We weld a steel box that carries a robot arm and holds its track's control gear. You have the back wall: 638 mm wide between two end walls, 804 mm high between base flange and top plate. Positions are from the middle of its foot, seen from outside.

Three connectors for the arm go side by side 591 up, within 150 of the middle. Each has a body of 33 x 60, a flange of 43 x 93 and M4 screws on 32 x 83.

A fan, 92 square with an 88 mouth and M4 screws on an 82.5 square, blows out from inside. It sits 160 to the right and 234 up, opposite the air inlet. The box also needs one M5 earth point inside.

In an emergency stop the wall carries up to 67 kN of upright pull or push at the fan's height. Chips and mist outside. 60 a year.

The wall is part of the structure, so the openings stay small and the plate stays whole around them. It is laser-cut from 6 mm S235, tapped, welded in and painted with the box. At 6 mm it takes the M4 and M5 threads directly.

For the fan I cut six slots, 7 mm wide and 14 mm apart, instead of one round hole. Their lengths of 50 to 84 mm follow the fan's round mouth. The bars between them keep larger chips and hands out, at the cost of some airflow.

Each connector has a 35 x 62 mm window with rounded corners. The windows are 70 mm apart, which leaves 27 mm between flanges for gripping a plug.

At the fan's height 638 - 84 = 554 mm of plate remains, and at the connectors 638 - 3 x 35 = 533 mm. Under 67 kN that is a mean of about 20 and 21 MPa. The fan's slots lie across the load, so their ends, of 3.5 mm radius, see up to 1 + 2 x √(42 / 3.5) = 7.9 times the 17.5 MPa of the uncut plate, about 140 MPa. S235 yields at 235 MPa, so neither group of openings needs a doubler. The M5 earth thread is 200 mm left and 150 mm up, clear of the fan. The thread and the inside face round it are masked before painting, so that the ring terminal lies on bare steel.

CAD program (CadQuery, mm):

```python
"""Rear wall, lying with its outside up: x to the right and y up the wall from the middle of its foot, z = 0 on the inside."""

import cadquery as cq


def row(count, pitch, middle=0):
    return [middle + (k - (count - 1) / 2) * pitch for k in range(count)]


def grid(xs, ys):
    return [(x, y) for x in xs for y in ys]


def corners(length, width):
    return grid(row(2, length), row(2, width))


SEAT_STOCK, RISER_STOCK, DECK_STOCK = 4, 3, 2  # taken off the welded bed, the welded riser and the top of the carriage plate
BEAM = 150
BEAM_BOTTOM = 140
BEAM_TOP = BEAM_BOTTOM + BEAM
SEAT_T = 16 - SEAT_STOCK
RAIL_Z = BEAM_TOP + SEAT_T
BLOCK_H = 60
DECK_T = 30 - DECK_STOCK
BLOCK_SINK = 3
DECK_Z = RAIL_Z + BLOCK_H - BLOCK_SINK
DECK_TOP = DECK_Z + DECK_T
RISER_L = 650
RISER_TOP = 1235
WALL = 6
BASE_T = 25 - RISER_STOCK
ARM_PLATE_T = 25 - RISER_STOCK
WALL_Z = DECK_TOP + BASE_T
WALL_H, SIDE_WALL_L = RISER_TOP - ARM_PLATE_T - WALL_Z, RISER_L - 2 * WALL
VENT_X = -160
VENT_Z = 643
FAN_SCREWS, FAN_SLOT_W, FAN_SLOTS = corners(82.5, 82.5), 7, list(zip(row(6, 14), (50, 74, 84, 84, 74, 50)))
CONNECTOR_WINDOW, CONNECTOR_SCREWS = (35, 62), corners(32, 83)  # heavy-duty connector, size 10 B
ARM_SOCKETS = grid(row(3, 70, 30), [1000 - WALL_Z])
RISER_EARTH_STUD = (-200, 150)
SOCKET_SCREWS = [(x + u, y + v) for x, y in ARM_SOCKETS for u, v in CONNECTOR_SCREWS]
FAN_HOLES = [(-VENT_X + x, VENT_Z - WALL_Z + y) for x, y in FAN_SCREWS]

windows = (
    cq.Workplane("XY")
    .pushPoints(ARM_SOCKETS)
    .rect(*CONNECTOR_WINDOW)
    .extrude(WALL)
    .edges("|Z")
    .fillet(3)
)

wall = (
    cq.Workplane("XY")
    .box(SIDE_WALL_L, WALL_H, WALL, centered=(True, False, False))
    .cut(windows)
    .faces(">Z")
    .workplane(origin=(0, 0, 0))
)
for y, length in FAN_SLOTS:
    wall = wall.pushPoints([(-VENT_X, VENT_Z - WALL_Z + y)]).slot2D(length, FAN_SLOT_W).cutThruAll()

wall = wall.pushPoints(FAN_HOLES + SOCKET_SCREWS).hole(4)
wall = wall.pushPoints([RISER_EARTH_STUD]).hole(5)

result = wall
```
